- The ground of a backgammon tray's playing surface, holding the inlaid pattern.
- Datum: the middle of the tray, whose walls leave an opening of 274.5 (x) x 456 mm (y). A groove 4 mm deep in the walls takes the floor's edge.
- Twelve inlays, each a triangle 35 mm wide and 168 mm high with its tip rounded to 0.8 mm, stand with their bases at y = ±228 mm. There are six a side, 37 mm apart, centred on x = -22.5 mm.
- A diamond inlay, 153 mm in x and 73 mm in y, is centred at x = -22.5, y = 0.
- All inlays are 0.6 mm thick and must fit without a gap or step.
- A rack is glued on the 45 mm strip at the +x side.
- It lies on an MDF core, 281.5 x 463 mm, with 0.6 mm walnut veneer beneath. It may slide 1 mm in the press.
- 6,000 a year.

Inlays and ground are pressed and sanded together, so the ground has their thickness, 0.6 mm. It is walnut, which also balances the veneer under the core.

Neighbouring triangles leave only 2 mm of wood between their bases. A knife would break such strips, so the sheet is laser-cut, with the beam's width allowed for to keep the joints tight.

The outline is 279.5 x 461 mm. It runs 2.5 mm past the bases, and this narrow border ties the strips together until the sheet is pressed. Afterwards it disappears into the walls' groove. The edge stays 1 mm inside the core's, so a sheet that slides in the press doesn't stick out.

The sheet carries on under the rack, which gives the rack one flat face to be glued to.

CAD program (FreeCAD, mm):

```python
"""Field veneer."""

import FreeCAD as App
import Part
from FreeCAD import Vector

TRAY_W = 298.5
TRAY_L = 480
WALL = 12
INNER_W, INNER_L = TRAY_W - 2 * WALL, TRAY_L - 2 * WALL
VENEER = 0.6
GROOVE_DEPTH = 4
GROOVE_ROOM = 0.5
VENEER_SLIP = 1  # a veneer may swell or slide this far in the press, and still ends on the core and inside the groove
PANEL = (INNER_W + 2 * (GROOVE_DEPTH - GROOVE_ROOM), INNER_L + 2 * (GROOVE_DEPTH - GROOVE_ROOM))
VENEER_SIZE = [size - 2 * VENEER_SLIP for size in PANEL]
RACK_W = 45
POINT_PITCH, POINT_W, POINT_L, POINT_TIP_R = 37, 35, 168, 0.8
BORDER = (153, 73)
FIELD_X = -RACK_W / 2


def veneer(size, *inlays):
    """A leaf of veneer, cut out so that its inlays fit edge to edge."""
    width, length = size
    leaf = Part.makeBox(width, length, VENEER, Vector(-width / 2, -length / 2, 0))
    for inlay in inlays:
        leaf = leaf.cut(inlay)
    return leaf


def prism(corners):
    outline = [Vector(x, y, 0) for x, y in corners]
    wire = Part.makePolygon(outline + outline[:1])
    return Part.Face(wire).extrude(Vector(0, 0, VENEER))


def diamond(length, width):
    return prism([(length / 2, 0), (0, width / 2), (-length / 2, 0), (0, -width / 2)])


def point():
    blank = prism([(-POINT_W / 2, 0), (POINT_W / 2, 0), (0, POINT_L)])
    tip = max(blank.Edges, key=lambda edge: edge.CenterOfMass.y)
    return blank.makeFillet(POINT_TIP_R, [tip])


POINTS = [
    point()
    .translated(Vector((k - 2.5) * POINT_PITCH, -INNER_L / 2, 0))
    .rotated(Vector(0, 0, 0), Vector(0, 0, 1), turn)
    .translated(Vector(FIELD_X, 0, 0))
    for turn in (0, 180)
    for k in range(6)
]

result = veneer(VENEER_SIZE, diamond(*BORDER).translated(Vector(FIELD_X, 0, 0)), *POINTS)
Part.show(result)
```
